This panel closes the rear of a robot's base and carries its connections. 300 a year, IP54.

Datum: panel centre, u up, v to the left seen from outside. All sizes are u x v.

- Base: opening 104 x 220; M6 threads at u ±61, v 0 and ±118; gasket between.
- Power connector at (26, -53): cut-out 35 x 112, four M4 screws 32 x 130 apart.
- Signal connector at (-26, -66): cut-out 35 x 86, four M4 screws 32 x 103 apart.
- Battery board centred at (0, 77): four press-in standoffs with 4.2 shanks, 72 x 48 apart.
- Battery cover centred at (0, 66): four M4 screws 103 x 48 apart.
- Battery lead gland, M12, at (0, 35).
- Air union, M20, at (-14, 4).
- Earth stud, M6, at (-41, 4).

The connector and cover screws go in from outside, and there is no room for nuts behind them. Fitters pull on the plugs.

With no nuts behind, the panel itself must hold the M4 threads. Steel sheet 4.76 mm thick gives them almost seven turns, and it stays flat on the gasket when a plug is pulled. I use S235, laser cut, because the outline and both large cut-outs then come from one pass without tooling. The small holes are drilled, tapped and reamed in a jig afterwards.

The plate is 140 x 256 mm with 8 mm corners. It overlaps the base's opening by 18 mm on every side, which gives the gasket its land and the six M6 screws their place. A web of 17 mm is left between the two connector cut-outs.

The standoffs press into reamed 4.2 mm holes. The gland gets 12.5 mm, the air union 20.5 mm and the earth stud 6.6 mm. Paint is masked at the earth point so that it makes contact.

The part in FreeCAD (millimetres):

```python
"""Connector panel."""

import FreeCAD as App
import Part
from FreeCAD import Vector

CLEARANCE = {3: 3.4, 4: 4.5, 5: 5.5, 6: 6.6, 8: 9, 10: 11, 12: 13.5, 16: 17.5, 20: 22}


def mirrored(*points):
    """The points and their images across both axes."""
    return sorted({(a * u, b * v) for u, v in points for a in (1, -1) for b in (1, -1)})


BULKHEAD_HOLE = 20.5
PANEL = (256, 140)
PANEL_T = 4.76
PANEL_BOLTS = mirrored((61, 118), (61, 0))
POWER_INLET = ((26, -53), (43, 140), (35, 112), (32, 130))
SIGNAL_INLET = ((-26, -66), (43, 113), (35, 86), (32, 103))
BOARD_AT = (0, 77)
BOARD_BOLTS = mirrored((36, 24))
BATTERY_AT = (0, 66)
BATTERY_BOLTS = mirrored((51.5, 24))
GLAND_AT = (0, 35)
GLAND_HOLE = 12.5
STANDOFF_HOLE = 4.2
AIR_AT, EARTH_AT = (-14, 4), (-41, 4)


def inlet_bolts(inlet):
    (u, v), _, _, (along, across) = inlet
    return [(u + a, v + b) for a, b in mirrored((along / 2, across / 2))]


# Holes of one size: places and diameter
PANEL_HOLES = (PANEL_BOLTS, CLEARANCE[6])
INLET_TAPS = (inlet_bolts(POWER_INLET) + inlet_bolts(SIGNAL_INLET), 4)
STANDOFF_HOLES = ([(BOARD_AT[0] + u, BOARD_AT[1] + v) for u, v in BOARD_BOLTS], STANDOFF_HOLE)
BATTERY_TAPS = ([(BATTERY_AT[0] + u, BATTERY_AT[1] + v) for u, v in BATTERY_BOLTS], 4)
LEAD_HOLE = ([GLAND_AT], GLAND_HOLE)
AIR_HOLE = ([AIR_AT], BULKHEAD_HOLE)
EARTH_HOLE = ([EARTH_AT], CLEARANCE[6])


def oblong(length, width, corner, height, x=0, y=0, z=0):
    """A block with rounded upright edges, centred on (x, y), that stands on z."""
    block = Part.makeBox(length, width, height, Vector(x - length / 2, y - width / 2, z))
    upright = [e for e in block.Edges if abs(e.CenterOfMass.z - z - height / 2) < 1e-6]
    return block.makeFillet(corner, upright)


def drill(*patterns):
    """The cutters for through holes."""
    return [Part.makeCylinder(d / 2, PANEL_T + 1, Vector(u, v, -0.5)) for at, d in patterns for u, v in at]


panel = oblong(*PANEL[::-1], 8, PANEL_T)
for at, _, opening, _ in (POWER_INLET, SIGNAL_INLET):
    panel = panel.cut(oblong(*opening, 2, PANEL_T + 1, *at, -0.5))
panel = panel.cut(drill(PANEL_HOLES, INLET_TAPS, STANDOFF_HOLES, BATTERY_TAPS, LEAD_HOLE, AIR_HOLE, EARTH_HOLE))

result = panel
Part.show(result)
```
